First reduction gear of a micro servo, turning at about 3,450 rpm on a fixed 1 mm steel pin. Datum: pin axis at the gear's lower bearing face, z up.
- Driven 47:9 by a brass pinion 5.6 mm toward +y: 9 teeth, module 0.2, 20 degrees, shift 0.5, tip 2.36, z -0.1 to 1.5. Tooth load 1.6 N at stall.
- Drives a 37-tooth wheel 5.8 mm toward -y at 37:9: module 0.25, tip 9.65, z 1.0 to 2.2. Tooth load 5.8 N.
- Backlash 0.03 mm in each mesh.
- A 1.7 mm shaft stands 5.8 mm toward -y, up to z 1.0.
- The next gear on the pin rests on this one at z 2.5.
- This gear rests at z 0 on a 2.2 mm boss round the pin. The boss stands on the case's deck, at z -0.2.
- Greased, inside a closed case; 200,000 a year.

The loads are small and the speed is high, so unfilled PA6 serves: it runs quietly on brass and steel. Wheel and pinion are injection moulded as one piece, which keeps them concentric.

The wheel has 47 teeth and a 0.7 mm face. At 9.6 mm across it passes the neighbouring shaft with 5.8 - 4.8 - 0.85 = 0.15 mm to spare. Its top lies 0.3 mm under the next wheel.

The pinion has 9 teeth, shifted by 0.45 module to strengthen their roots, and leaves 0.39 mm of wall round the 1.04 mm bore. It continues to z 2.5 as the spacer for the gear above. Its upper tooth ends are chamfered, because the mating wheel is dropped over them.

Three pin gates under the wheel fill it evenly and keep it round. Their scars lie in wells 0.2 mm deep.

The part in CadQuery (millimetres):

```python
"""Gear 1."""

import math
import cadquery as cq

LEAD_IN, SMALL_LEAD_IN = 0.3, 0.15  # the lead-ins of small bores and shafts are LEAD_IN long and SMALL_LEAD_IN wide
MOTOR_CENTRES, CENTRES, PRESSURE_ANGLE = 5.6, 5.8, 20
# module, pinion, wheel, centres, shift, pinion_d, wheel_d, face
MESHES = [
    (0.2, 9, 47, MOTOR_CENTRES, 0.5, 2.36, 9.6, 0.7),
    (0.25, 9, 37, CENTRES, 0.45, 2.94, 9.65, 1.2),
    (0.35, 8, 25, CENTRES, 0.3, 3.7, 9.18, 1.7),
    (0.4, 7, 21, CENTRES, 0.5, 3.88, 9.28, 3.6),
]
TIP_CLEARANCE, ROOT_ARC = 0.27, 0.3  # in modules
BACKLASH = 0.03  # of each mesh
FACES = [face for *_, face in MESHES]
DECK_GAP = 0.2
GEAR_GAP = 0.3
WHEEL_Z = [DECK_GAP + GEAR_GAP * k + sum(FACES[:k]) for k in range(4)]  # undersides above the deck
RUNNING_PLAY = 0.04
PIN_D = 1
GATES, GATE_RADIUS, GATE_WELL_D, GATE_WELL_H = 3, 2.6, 1, 0.2  # the gates' scars lie sunk under each wheel


def polar(radius, degrees):
    return radius * math.cos(math.radians(degrees)), radius * math.sin(math.radians(degrees))


def involute(angle):
    return math.tan(angle) - angle


def gear_outline(mesh, is_pinion, toward):
    """Involute teeth with round roots. A pinion points a tooth at its mate, a wheel a gap."""
    module, pinion, wheel, centres, pinion_shift, pinion_d, wheel_d, _ = MESHES[mesh]
    angle = math.radians(PRESSURE_ANGLE)
    working = math.acos(module * (pinion + wheel) / 2 * math.cos(angle) / centres)
    wheel_shift = (involute(working) - involute(angle)) * (pinion + wheel) / 2 / math.tan(angle) - pinion_shift
    teeth, shift, tip, mate = (pinion, pinion_shift, pinion_d / 2, wheel_d / 2) if is_pinion else (wheel, wheel_shift, wheel_d / 2, pinion_d / 2)
    step = 360 / teeth
    base = module * teeth / 2 * math.cos(angle)
    root = centres - mate - TIP_CLEARANCE * module
    foot = max(base, root + ROOT_ARC * module)
    thickness = math.pi / 2 + 2 * shift * math.tan(angle) - BACKLASH / 2 / module
    first, last = (math.sqrt((radius / base) ** 2 - 1) for radius in (foot, tip))
    rolls = [math.sqrt(first**2 + (last**2 - first**2) * share) for share in (0, 0.08, 0.3, 0.62, 1)]
    flank = [(base * math.hypot(1, roll), math.degrees(thickness / teeth + involute(angle) - roll + math.atan(roll))) for roll in rolls]

    start = toward if is_pinion else toward + step / 2
    outline = cq.Workplane("XY").moveTo(*polar(flank[0][0], start - flank[0][1]))
    for k in range(teeth):
        middle = start + k * step
        rising = [polar(radius, middle - half) for radius, half in flank]
        falling = [polar(radius, middle + half) for radius, half in reversed(flank)]
        outline = (
            outline.spline(rising[1:], includeCurrent=True)
            .threePointArc(polar(tip, middle), falling[0])
            .spline(falling[1:], includeCurrent=True)
            .threePointArc(polar(root, middle + step / 2), polar(foot, middle + step - flank[0][1]))
        )
    return outline.close()


def pinion_teeth(mesh, toward, height):
    """A pinion on z = 0. The upper ends of its teeth are chamfered, since its wheel is dropped in from there."""
    *_, pinion_d, _, _ = MESHES[mesh]
    return (
        cq.Workplane("XY")
        .circle(pinion_d / 2 + SMALL_LEAD_IN)
        .extrude(height)
        .faces(">Z")
        .edges()
        .chamfer(LEAD_IN + SMALL_LEAD_IN)
        .intersect(gear_outline(mesh, True, toward).extrude(height))
    )


mesh = 0
wheel_toward = 90
pinion_toward = -90
shaft_d = PIN_D
height = WHEEL_Z[2] - WHEEL_Z[0]

gear = gear_outline(mesh, False, wheel_toward).extrude(FACES[mesh])
gear = gear.union(pinion_teeth(mesh + 1, pinion_toward, height - FACES[mesh]).translate((0, 0, FACES[mesh])))

gate_well = cq.Solid.makeCone(GATE_WELL_D / 2 + GATE_WELL_H, GATE_WELL_D / 2, GATE_WELL_H)
gear = gear.cut(
    cq.Workplane("XY").polarArray(GATE_RADIUS, 0, 360, GATES).eachpoint(lambda loc: gate_well.moved(loc), True)
)

# the bore, with its lead-in at the underside
bore_r = (shaft_d + RUNNING_PLAY) / 2
bore = (
    cq.Workplane("XZ")
    .polyline([(0, 0), (bore_r + SMALL_LEAD_IN, 0), (bore_r, LEAD_IN), (bore_r, height), (0, height)])
    .close()
    .revolve(360, (0, 0), (0, 1))
)

result = gear.cut(bore)
```
